A spraying drone carries its boom behind its two rear legs. This piece holds the boom to the left leg, as seen from in front of the machine. The datum is the leg's axis at boom height.

- Leg: aluminium tube, 18 mm, leaning 24 degrees from upright with its top toward the machine's middle.
- A 3 mm hole crosses the leg in the plane of its lean, 10 mm up the leg from the datum. It may be used to fix the height.
- Boom: laminate tube, 16 mm, level and across the machine, its axis 21 mm behind the leg's.
- The boom must be free to turn for setting the spray angle, then stay put.
- Share of the boom's load in a hard landing: about 10 N.
- Constant spray mist.
- 60 a year.

Two tubes cross at a skewed angle, 21 mm apart. Milling that would take several set-ups, and 60 a year will not pay for a mould, so the clamp is printed from PA12 powder, which also stands the mist.

It is two slit collars grown into one, each with a 3.4 mm wall. Between the bores 3.8 mm remains. The bores are 0.2 mm over the tubes, to allow for printing, and each closes across a 2.5 mm slit with one M3 screw. A hexagonal pocket holds the nut, so one key is enough.

The leg's collar is 32 mm long and has a 3 mm cross hole for a spring pin, which fixes height and direction. The boom's collar is 28 mm long and has no pin, so the boom can be turned to its angle and clamped. The lugs point away from each other, forward and to the rear, where a key reaches both.

The part in CadQuery (millimetres):

```python
"""Left boom clamp."""

from math import cos, radians, sin
import cadquery as cq

M3_CLEAR = 3.4
LUG_W = 12
TUBE_D = 18
SPLAY = 24
LEG_Y = 60
COLLAR_WALL, COLLAR_PLAY, COLLAR_SLIT, COLLAR_SCREW = 3.5, 0.2, 2.5, 7
NUT_AF, NUT_POCKET, NUT_PLAY = 5.5, 2, 0.25
LEG_PIN_D = 3
LEG_PIN_L = 24
BOOM_PIN_Z = 10
BOOM_D = 16
BOOM_Y = 81


def placed(body, plane):
    """A body drawn in a collar's own axes, moved to the collar's plane."""
    return cq.Workplane(obj=body.val().moved(plane.location))


def nut_seat(d, z):
    """On the lug of a collar for a tube of diameter d, in the collar's own axes."""
    return cq.Plane((d / 2 + COLLAR_SCREW, LUG_W / 2, z), xDir=(0, 0, 1), normal=(0, 1, 0))


def collar(plane, d, z0, z1, screws):
    """The outside of a slit collar about the plane's normal, with its lug toward the plane's x and a pocket for each nut."""
    body = cq.Workplane("XY", origin=(0, 0, z0)).circle(d / 2 + COLLAR_WALL).extrude(z1 - z0)
    reach = d / 2 + COLLAR_SCREW + 4.5
    lug = (
        cq.Workplane("XY", origin=(0, 0, min(screws) - 5))
        .box(reach, LUG_W, max(screws) - min(screws) + 10, centered=(False, True, False))
        .edges("|Y and >X")
        .fillet(4)
    )
    body = body.union(lug)
    for z in screws:
        pocket = (
            cq.Workplane(nut_seat(d, z))
            .circle(4.3)
            .polygon(6, (NUT_AF + NUT_PLAY) / cos(radians(30)))
            .extrude(NUT_POCKET)
        )
        body = body.union(pocket)
    return placed(body, plane)


def pin_hole(plane, z):
    """Across the plane's normal, for the spring pin that places a collar on its leg."""
    pin = cq.Workplane("XZ", origin=(0, 0, z)).circle(LEG_PIN_D / 2).extrude(LEG_PIN_L / 2 + 1, both=True)
    return placed(pin, plane)


def collar_bore(plane, d, z0, z1, screws):
    """Its bore with lead-ins, its slit and its screw holes."""
    r = (d + COLLAR_PLAY) / 2
    profile = [
        (0, z0 - 8),
        (r + 0.5, z0 - 8),
        (r + 0.5, z0),
        (r, z0 + 0.5),
        (r, z1 - 0.5),
        (r + 0.5, z1),
        (0, z1),
    ]
    bore = cq.Workplane("XZ").polyline(profile).close().revolve(360, (0, 0), (0, 1))
    slit = cq.Workplane("XY", origin=(d / 2 + 6, 0, (z0 + z1) / 2)).box(16, COLLAR_SLIT, z1 - z0)
    bore = bore.union(slit)
    for z in screws:
        screw = (
            cq.Workplane("XZ", origin=(d / 2 + COLLAR_SCREW, 0, z))
            .circle(M3_CLEAR / 2)
            .extrude(LUG_W / 2, both=True)
        )
        bore = bore.union(screw)
    return placed(bore, plane)


LEG_COLLAR = cq.Plane((0, 0, 0), xDir=(0, -1, 0), normal=(-sin(radians(SPLAY)), 0, cos(radians(SPLAY))))
BOOM_COLLAR = cq.Plane((0, BOOM_Y - LEG_Y, 0), xDir=(0, 1, 0), normal=(1, 0, 0))


def make_right_boom_clamp():
    return (
        collar(LEG_COLLAR, TUBE_D, -16, 16, (0,))
        .union(collar(BOOM_COLLAR, BOOM_D, -14, 14, (0,)))
        .cut(collar_bore(LEG_COLLAR, TUBE_D, -16, 16, (0,)))
        .cut(collar_bore(BOOM_COLLAR, BOOM_D, -14, 14, (0,)))
        .cut(pin_hole(LEG_COLLAR, BOOM_PIN_Z))
    )


result = make_right_boom_clamp().mirror("YZ")
```
